A guide robot's laser scanner looks out through a slot round the front of the base. We need the slot's white roof, which also joins the upper shell to the lower one. Origin on the robot's axis, y rearward.

It lies on the lower shell's flat top. The upper shell, 159.7 mm in inside radius at its lower edge and 0.3 less for each mm above, has six screw bosses on a 151 radius at -120, -60, -10, 50, 130 and 190 degrees from x, their ends 3 mm above that top. The lower shell has bosses at (±71, 24) and (±20, 69), and a moulding stub at (-85, 55).

A column of two rails passes through: x to ±55, y 12 to 52. Behind it, round y 108, warm air from a 156 × 80 circuit board must rise. Two sensors sit on top at radius 124, 20 degrees to each side of the front, with screws 18 apart. They look forward and 32 degrees down through the roof, with a field 25 degrees high and 45 wide, from lenses 8 mm ahead of their screws and 3 mm above the roof. Loads are light. 1,500 a year.

Everything that meets this part lies in two parallel planes 3 mm apart, so it can be flat. A disc routed from 3 mm ABS sheet needs no mould, and matches the shells' white where it shows in the slot. A laser would melt and brown its edges, and draws toxic fumes from ABS.

The radius is 158.5 mm, which still clears the narrowing upper shell by about 0.4 mm at the disc's top edge. The column's opening is 124 × 54 mm, 7 mm clear of the rails all round. A second opening, 136 × 56 mm, lets the board's heat up into the shell above. Both lie behind the slot, out of sight.

Each sensor looks down ahead of itself, so its window, 22 × 18 mm, is centred 18 mm further out and not under it. All screw holes are 3.4 mm. Six take screws from below into the upper shell, and four from above into the lower one, so the disc goes on with the upper shell as one unit. A 10 mm hole clears the moulding stub, which need not be trimmed flush.

CAD program (build123d, mm):

```python
"""Slot ceiling."""

import math
from build123d import *

SPRUE_AT = (-85, 55)  # on the lower shell
CLEAR = {3: 3.4, 4: 4.5, 5: 5.5, 6: 6.6}
PLATE_T = 3
CEILING_R, CEILING_BOSS_R, CEILING_ANGLES = 158.5, 151, (-120, -60, -10, 50, 130, 190)
BELL_SCREWS = [(-71, 24), (71, 24), (-20, 69), (20, 69)]
FLOOR_ANGLES = (-20, 20)
FLOOR_R = 124
FLOOR_PITCH = 18
FLOOR_WINDOW = (22, 18, 18)  # width, length, and how far it lies before its sensor
RAIL_X = 45
RAIL_Y = 32
RAIL_W = 20
RAIL_H = 40
COLUMN_OPENING = (2 * RAIL_X + RAIL_W + 14, RAIL_H + 14)
POWER_OPENING = (136, 56, 108)  # lets the circuit board's heat up into the upper shell: width, length, y
SIDES = (1, -1)


def polar(radius, angles=(45, 135, 225, 315)):
    return [(radius * math.cos(math.radians(a)), radius * math.sin(math.radians(a))) for a in angles]


FLOOR_SENSORS = [Rot(0, 0, a) * Pos(0, -FLOOR_R, 0) for a in FLOOR_ANGLES]
FLOOR_HOLES = [tuple((p * Pos(s * FLOOR_PITCH / 2, 0, 0)).position)[:2] for p in FLOOR_SENSORS for s in SIDES]

with BuildPart() as part:
    with BuildSketch():
        Circle(CEILING_R)
        with Locations((0, RAIL_Y)):
            RectangleRounded(*COLUMN_OPENING, 4, mode=Mode.SUBTRACT)
        with Locations((0, POWER_OPENING[2])):
            RectangleRounded(*POWER_OPENING[:2], 8, mode=Mode.SUBTRACT)
        with Locations([p * Pos(0, -FLOOR_WINDOW[2], 0) for p in FLOOR_SENSORS]):
            RectangleRounded(*FLOOR_WINDOW[:2], 3, mode=Mode.SUBTRACT)
        with Locations(polar(CEILING_BOSS_R, CEILING_ANGLES) + BELL_SCREWS + FLOOR_HOLES):
            Circle(CLEAR[3] / 2, mode=Mode.SUBTRACT)
        with Locations(SPRUE_AT):
            Circle(5, mode=Mode.SUBTRACT)
    extrude(amount=PLATE_T)

result = part.part
```
